A reversing lever shifts the valve gear of a model steam engine through a flat drag link, which runs in a plane beside the part it pulls. This post bridges the gap. Measured from the near face of the pulled part, a 2 mm brass plate with a 3.2 mm hole, the drag link lies from 7.1 to 8.6 mm out. Its 3 mm eye turns on a headed pin with a 2.96 mm shoulder, 1.7 mm long, followed by 4.4 mm of M2 thread whose first 0.9 mm is run-out. If the gear sticks, a hard shove on the lever can put 62 N into the link, square to the post. It all swings with the gear at up to 1,200 rpm, in oil and condensate, and has to come apart with small spanners. Fifty are made in a year.

I turn the post on 5 mm hexagon brass bar, which gives a spanner its grip without milling. The body is 7 mm long, so the drag link clears its end by 0.1 mm.

An M3 stud, 4.4 mm long, goes through the plate and takes a thin nut. It is in one piece with the post, because its root is the weakest section: 62 N at 7.85 mm is 487 N mm, or about 360 MPa on the 2.39 mm core. That is at or past the yield of drawn brass, so a stuck gear must be freed and not forced. An M2 stud would bend at a quarter of that load.

The other end is tapped M2 for the pin, with a 2.2 mm counterbore 1 mm deep. The counterbore swallows the run-out, so the pin's shoulder seats on the end face and the link stays free to turn. The hole is drilled 5.8 mm deep at full diameter, and the drill's point goes about 0.5 mm further, which leaves 0.7 mm of solid metal before the stud.

The model, in CadQuery:

```python
"""Drag post.

Z = 0 is the end face at the drag link, and the stud points up.
The near face of the pulled part is at Z = POST_L.
"""

import math

import cadquery as cq

DRILL_GAP = 0.2
M2, M2_5, M3 = 2, 2.5, 3
M2_CLEAR = M2 + DRILL_GAP
PITCH = {M2: 0.4, M2_5: 0.45, M3: 0.5}
TAPPED, DRILLED = 5, 5.8  # blind holes
SHEET = 1.5
GASKET = 0.25
EDGE = 0.3
PORT_FACE = 20
CHEST_T = 6.5
CHEST_COVER_T = 2
CHEST_X = -PORT_FACE - GASKET - CHEST_T
COVER_X = CHEST_X - GASKET - CHEST_COVER_T
SPINDLE_X = CHEST_X + CHEST_T / 2
FORK_OFFSET = 2
LINK_T = 2
POST_HEX, THIN_NUT_H, POST_COUNTERBORE = 5, 1.5, 1  # the post between link and drag link
RUN_OUT = 0.9
LINK_X = SPINDLE_X - FORK_OFFSET
LEVER_T = 2
LEVER_GAP = 1
LEVER_X = COVER_X - LEVER_GAP - LEVER_T
BAR_X = LEVER_X - SHEET
POST_L, POST_STUD = LINK_X - LINK_T / 2 - BAR_X, LINK_T + THIN_NUT_H + RUN_OUT

post = (
    cq.Workplane("XY")
    .polygon(6, POST_HEX / math.cos(math.pi / 6))
    .extrude(POST_L)
    .faces(">Z")
    .workplane()
    .circle(M3 / 2)
    .extrude(POST_STUD)
    .edges(">Z")
    .chamfer(EDGE)
    .faces("<Z")
    .workplane()
    .hole(M2, TAPPED)
    .faces("<Z")
    .workplane()
    .hole(M2 - PITCH[M2], DRILLED)
    .faces("<Z")
    .workplane()
    .hole(M2_CLEAR, POST_COUNTERBORE)
)

result = post
```
